For each port we need a holder for eight metal forks, into which a 110-type tool pushes and trims the wires. Sizes in mm, from the board's top.

The forks stand in line at 3.81 pitch. They are 0.35 thick, and 2.8 wide at the foot, 1.5 up, widening by 0.6 degrees a side to their top at 10.6. A tail 0.6 wide goes down through the board. A fork goes in from above, held by barbs 0.07 high, and its arms must meet a wall after spreading by 0.03 each.

The insulated wires, up to about 1.2 across, cross the line of forks and must stop with their underside at 8.1. The tool strikes with up to 200 N.

There is 32.8 of length between jack and board edge, and 14.4 of height under the lid. The next block is 15.875 away. V-0. 480,000 a year.

The blow settles the material: polycarbonate, V0 grade, is tough where glass-filled plastics chip. It is moulded and drawn upwards with 1 degree of draft outside and 0.6 at the ends of the pockets, as on the forks. The pockets narrow downwards and nothing undercuts, so the cores are plain.

The block is 32 long, 6 wide and 12.5 high, and leaves nearly 10 beside it for fingers and wires. Each pocket follows its fork with 0.03 at each edge, so its ends back the arms, and the barbs bite there.

Wires lie in slots 1.2 wide at the floor and 1.3 higher up, with a flared mouth. The floor at 8.1 stops the wire and takes the tool's blow, so the fork's slot doesn't have to.

Above that floor the teeth are only 4 wide. This leaves a shoulder of nearly 0.9 on each side, on which the tool trims the wire.

The part in FreeCAD (millimetres):

```python
"""Terminal block."""

from math import radians, tan

import FreeCAD as App
import Part
from FreeCAD import Vector

WAYS = 8
DRAFT = 0.6
FORK_PITCH = 3.81
FORK_T = 0.35
FORK_W = 2.8
FORK_TAIL = 0.6
ARM_PLAY = 0.03  # then the pocket backs the arms, so that thick wire is notched and doesn't set them
BLOCK_L = 32
BLOCK_W = 6
BLOCK_H = 12.5
BLOCK_FLOOR = 1.5
WIRE_SLOT, WIRE_Z, WIRE_LEAD, TOOTH_W = 1.3, 8.1, 0.8, 4  # the tool trims the wire on the shoulder beside the teeth
BLOCK_R, BLOCK_DRAFT, FORK_PLAY = 0.6, 1, 0.1


def row(count, pitch):
    return [(i - (count - 1) / 2) * pitch for i in range(count)]


FORK_Y = row(WAYS, FORK_PITCH)


def both_sides(half):
    return half + [(-x, y) for x, y in reversed(half)]


def fork_side(z):
    """Half the fork's width at a height: its edges follow the draft of the pocket."""
    return FORK_W / 2 + (z - BLOCK_FLOOR) * tan(radians(DRAFT))


def rectangle(width, length, z):
    x, y = width / 2, length / 2
    return Part.makePolygon([Vector(-x, -y, z), Vector(x, -y, z), Vector(x, y, z), Vector(-x, y, z), Vector(-x, -y, z)])


def prism(points, direction):
    return Part.Face(Part.makePolygon(points + points[:1])).extrude(direction)


def rounded(width, length, z, height):
    """A drafted block with rounded corners: the corners are quarter cones on upright axes."""
    inset = height * tan(radians(BLOCK_DRAFT))
    x, y = width / 2 - BLOCK_R, length / 2 - BLOCK_R
    across = both_sides([(width / 2, z), (width / 2 - inset, z + height)])
    along = both_sides([(length / 2, z), (length / 2 - inset, z + height)])
    core = prism([Vector(u, -y, v) for u, v in across], Vector(0, 2 * y, 0))
    parts = [prism([Vector(-x, u, v) for u, v in along], Vector(2 * x, 0, 0))]
    for i, (cx, cy) in enumerate([(x, y), (-x, y), (-x, -y), (x, -y)]):
        corner = Part.makeCone(BLOCK_R, BLOCK_R - inset, height, Vector(0, 0, 0), Vector(0, 0, 1), 90)
        corner.Placement = App.Placement(Vector(cx, cy, z), App.Rotation(Vector(0, 0, 1), 90 * i))
        parts.append(corner)
    return core.multiFuse(parts).removeSplitter()


# it narrows to the fork's section, and the barbs bite its ends
pocket = Part.makeLoft(
    [
        rectangle(FORK_T + FORK_PLAY, FORK_W + 2 * ARM_PLAY, BLOCK_FLOOR),
        rectangle(3 * FORK_T, 2 * (fork_side(BLOCK_H) + ARM_PLAY), BLOCK_H),
    ],
    True,
)
tail = Part.makeBox(
    FORK_T + FORK_PLAY,
    FORK_TAIL + FORK_PLAY,
    BLOCK_FLOOR,
    Vector(-(FORK_T + FORK_PLAY) / 2, -(FORK_TAIL + FORK_PLAY) / 2, 0),
)
slot_profile = both_sides([((WIRE_SLOT - FORK_PLAY) / 2, WIRE_Z), (WIRE_SLOT / 2, BLOCK_H - 1.5 * WIRE_LEAD), (WIRE_SLOT / 2 + WIRE_LEAD, BLOCK_H)])
wire_slot = prism([Vector(-BLOCK_W, y, z) for y, z in slot_profile], Vector(2 * BLOCK_W, 0, 0))
pocket = pocket.fuse(tail).fuse(wire_slot)

block = rounded(BLOCK_W, BLOCK_L, 0, WIRE_Z)
teeth = rounded(TOOTH_W, BLOCK_L - 2 * WIRE_Z * tan(radians(BLOCK_DRAFT)), WIRE_Z, BLOCK_H - WIRE_Z)
block = block.fuse(teeth).removeSplitter()
for y in FORK_Y:
    block = block.cut(pocket.translated(Vector(0, y, 0)))

result = block.removeSplitter()
Part.show(result)
```
